- Closes the lower end of a slim servo, houses motor and circuit board, and gives the third mounting point.
- Datum: x from the body's middle, z from its underside.
- Outline 25 x 8, corners R1.2, up to the seam at z 17.6.
- The section above enters with a spigot 2.8 x 6.76, 1.6 deep, at x -0.5.
- Four M1.4 screws at x ±11.15, y ±2.75 reach down to z 15.3 and clamp the whole case.
- Motor Ø8 at x 6.7, foot at z 3.3, solder tabs 1 lower; two wires run from them to the board.
- Board 11.2 wide, 1 thick, centred at x -3.3, z 1.6 to 18.6, back at y 2.6. A 1 mm soft pad on its back must be squeezed to 0.8.
- Lead grommet: neck 2.7 x 5.2, centred at z 15.4 in the left end, to be squeezed by 0.2. The section above has the top 0.3 of its notch, up to z 17.9.
- Mounting hole 3.0 at x 0, z -2.3; about 13 N at stall.
- 4,000 a year.

Deep pockets with thin walls and four small threads call for a milled part in 6061-T6. Bay, motor bore and threads are cut from above, the lug from below, and its hole from a broad face.

- The bay is 6.8 wide. Its rear wall stands at y 3.4, 0.8 behind the board, which squeezes the pad as asked and leaves 0.6 of metal.
- Its corners are R2.1, so 0.58 of wall stays round the left-hand threads below the bay's lead-in.
- The threads are 3 deep and the screws engage 2.3, or 1.6 diameters.
- The motor bore is 8.05 in an 8 mm body. A 3.4 window on each face takes away the feather edges. It ends at z 3, 0.3 under the motor.
- A channel 4.2 wide carries the motor's wires at floor level, z 1.2.
- The notch is 2.5 wide and open at the seam, so the grommet can be trapped there.
- The lug is 7.4 wide and 1.5 thick. 13 N at 2.3 mm bends it at only 11 MPa.

The part in build123d (millimetres):

```python
"""Bottom case."""

from math import radians, tan
from build123d import *

WIDTH, THICK, HEIGHT, CORNER_R = 25, 8, 34.3, 1.2
LOW_SEAM, HIGH_SEAM = 17.6, 26.9
EDGE_CHAMFER = 0.4
LUG_LONG, LUG_WIDE, LUG_THICK, LUG_CUT, LUG_FILLET = 5.2, HEIGHT - HIGH_SEAM, 1.5, 1, 0.5
LUG_HOLE = 3
LUG_HOLE_OUT = 2.3
SCREW_X, SCREW_Y = 11.15, 2.75
SCREWS = [(i * SCREW_X, j * SCREW_Y) for i, j in ((1, 1), (-1, 1), (-1, -1), (1, -1))]
SCREW_D = 1.4
THREAD_DEEP, TAP_DRILL, TAP_DRILL_DEEP = 3, 1.1, 3.8
LEAD_IN = 0.3
EDGE = 0.1
SLIM, BAY_LEAD_IN = 30, 0.5  # the slope of the lead-ins in the thin broad walls, and the length of the bay's
WINDOW_WIDE = 3.4
WINDOW_FOOT = 3
WINDOW_Y, WINDOW_R = 3.8, 1.5  # the window's flanks are arcs about this line
MOTOR_X = 6.7
MOTOR_BORE = 8.05
BAY_LEFT, BAY_RIGHT, BAY_WIDE, BAY_R, BAY_FLOOR = -10.2, 3, 6.8, 2.1, 1.2
CHANNEL_WIDE = 4.2
LEAD_Z = 15.4
NECK_WIDE = 2.5
NECK_HIGH = 5
NECK_LONG = BAY_LEFT + WIDTH / 2 + 0.05
DOWN = (Align.CENTER, Align.CENTER, Align.MAX)


def level(z):
    return Plane.XY.offset(z)


def stadium(x0, x1, r):
    """A round-ended outline on the middle plane, with its centres at x0 and x1."""
    with BuildSketch(mode=Mode.PRIVATE) as outline:
        with Locations(((x0 + x1) / 2, 0)):
            SlotCenterToCenter(abs(x1 - x0), 2 * r)
    return outline.sketch


def block(x0, x1, wide, r):
    """A rounded rectangle on the middle plane, from x0 to x1."""
    with BuildSketch(mode=Mode.PRIVATE) as outline:
        with Locations(((x0 + x1) / 2, 0)):
            RectangleRounded(x1 - x0, wide, r)
    return outline.sketch


def seat(d, deep, lead_in=EDGE, slope=45):
    """The room of a flat-bottomed hole with a lead-in, down from z = 0."""
    with BuildPart(mode=Mode.PRIVATE) as room:
        Cylinder(d / 2, deep, align=DOWN)
        Cone(d / 2, d / 2 + lead_in * tan(radians(slope)), lead_in, align=DOWN)
    return room.part


def drilled(d, deep, angle=140):
    """The room of a drilled hole with its point, down from z = 0."""
    with BuildPart(mode=Mode.PRIVATE) as room:
        Cylinder(d / 2, deep, align=DOWN)
        with Locations((0, 0, -deep)):
            Cone(0, d / 2, d / 2 / tan(radians(angle / 2)), align=DOWN)
    return room.part


def lug_outline(rise=0.0):
    """A mounting lug that stands out along +x from x = 0."""
    with BuildSketch(mode=Mode.PRIVATE) as lug:
        Rectangle(LUG_LONG, LUG_WIDE, align=(Align.MIN, Align.CENTER))
        chamfer(lug.vertices().group_by(Axis.X)[-1], LUG_CUT)
        with Locations((LUG_HOLE_OUT, rise)):
            Circle(LUG_HOLE / 2, mode=Mode.SUBTRACT)
    return lug.sketch


def window_outline():
    """The cuts that open the motor's bore through both broad faces."""
    with BuildSketch(mode=Mode.PRIVATE) as outline:
        with Locations((MOTOR_X, -WINDOW_Y), (MOTOR_X, WINDOW_Y)):
            SlotOverall(WINDOW_WIDE, 2 * WINDOW_R)
    return outline.sketch


with BuildPart() as case:
    with BuildSketch():
        RectangleRounded(WIDTH, THICK, CORNER_R)
    extrude(amount=LOW_SEAM)
    chamfer(case.edges().group_by(Axis.Z)[0], EDGE_CHAMFER)

    # Third lug, with a fillet at the root
    with BuildSketch(Plane.XZ):
        add(lug_outline(), rotation=-90)
    extrude(amount=LUG_THICK / 2, both=True)
    with BuildSketch(Plane.YZ):
        Rectangle(LUG_THICK + 2 * LUG_FILLET, LUG_FILLET, align=(Align.CENTER, Align.MAX))
        with Locations((0, -LUG_FILLET)), GridLocations(LUG_THICK + 2 * LUG_FILLET, 1, 2, 1):
            Circle(LUG_FILLET, mode=Mode.SUBTRACT)
    extrude(amount=LUG_WIDE / 2, both=True)

    with Locations((MOTOR_X, 0, LOW_SEAM)):
        add(seat(MOTOR_BORE, LOW_SEAM - WINDOW_FOOT, LEAD_IN, SLIM), mode=Mode.SUBTRACT)
    with BuildSketch(level(WINDOW_FOOT)):
        add(window_outline())
    extrude(amount=LOW_SEAM - WINDOW_FOOT, mode=Mode.SUBTRACT)

    # Bay of the board, channel for the motor's wires and notch for the grommet
    with BuildSketch(level(BAY_FLOOR)):
        add(block(BAY_LEFT, BAY_RIGHT, BAY_WIDE, BAY_R))
        add(stadium(0, MOTOR_X, CHANNEL_WIDE / 2))
    extrude(amount=LOW_SEAM - BAY_FLOOR, mode=Mode.SUBTRACT)
    with BuildSketch(level(LOW_SEAM - BAY_LEAD_IN)):
        add(block(BAY_LEFT, BAY_RIGHT, BAY_WIDE, BAY_R))
    extrude(amount=BAY_LEAD_IN, taper=-SLIM, mode=Mode.SUBTRACT)
    with Locations((-WIDTH / 2, 0, LEAD_Z)):
        Box(2 * NECK_LONG, NECK_WIDE, NECK_HIGH, mode=Mode.SUBTRACT)

    # M1.4 threads
    with Locations(level(LOW_SEAM)), Locations(*SCREWS):
        add(drilled(TAP_DRILL, TAP_DRILL_DEEP), mode=Mode.SUBTRACT)
        Hole(SCREW_D / 2, THREAD_DEEP)

result = case.part
```
